- Sits on each side of a roller's hub and keeps the roller centred between two side plates.
- When the axle is drawn out to move the roller, bearings and spacers must stay in the hub.
- Axle: 24.98 mm.
- Bearing: 6006, bore 30, width 13, its outer face flush with the hub. The inner ring's shoulder is 38 across; the outer ring must not be touched.
- Behind the bearing lies a tube, bore 30.3 and 24 long, which a second spacer enters from the far side. It must not drop when the axle is out.
- Hub 50 wide, side plates 63.5 apart; the whole stack needs 1 mm of play until the axle nut draws the plates in.
- Radial load 3.6 kN a bearing.
- 8,000 a year.

The bearing's bore is 5 mm larger than the axle, and that space lets one piece do three jobs. I make it a top hat. The shank, 29.98 mm outside and 25 inside, fills the gap between axle and bearing. It is 18 long, so it passes the 13 mm bearing and carries the tube behind it over 5 mm. With the axle gone, nothing falls out of line.

The brim is 36 across and bears only on the inner ring. Its 6.25 mm length follows from the gap: (63.5 − 1 − 50) / 2. The load presses the shank with 3,600 / (25 × 13) = 11 MPa, so plain S235 will do. Tube stock saves drilling, and shank and bore are turned in one set-up to run true. A 1 mm chamfer at both ends of the bore leads the axle in.

The model, in CadQuery:

```python
"""Outer spacer. A top hat: its shank passes through the bearing and carries the inner spacer."""

import cadquery as cq

BORE_EDGE = 0.5
UPRIGHT_GAP = 63.5
WHEEL_W = 50
BEARING_BORE = 30
BEARING_W = 13
SPACER_D = 36
SPACER_SHANK_D = BEARING_BORE - 0.02
SPACER_SHANK_L = BEARING_W + 5
SPACER_LEAD_IN = 1
STACK_PLAY = 1  # between the welded uprights, until the axle nut draws them in
OUTER_SPACER_L = (UPRIGHT_GAP - STACK_PLAY - WHEEL_W) / 2
AXLE_D = 25


def half_section(*corners):
    """Radii and heights of a piece that is round about z."""
    return cq.Workplane("XZ").polyline(corners).close()


bore, r, brim, tip = AXLE_D / 2, SPACER_SHANK_D / 2, SPACER_D / 2, -SPACER_SHANK_L
spacer = (
    half_section(
        (bore, tip),
        (r - BORE_EDGE, tip),
        (r, tip + BORE_EDGE),
        (r, 0),
        (brim, 0),
        (brim, OUTER_SPACER_L),
        (bore, OUTER_SPACER_L),
    )
    .revolve(360, (0, 0, 0), (0, 1, 0))
    .edges(cq.selectors.RadiusNthSelector(0))
    .chamfer(SPACER_LEAD_IN)
)

result = spacer
```
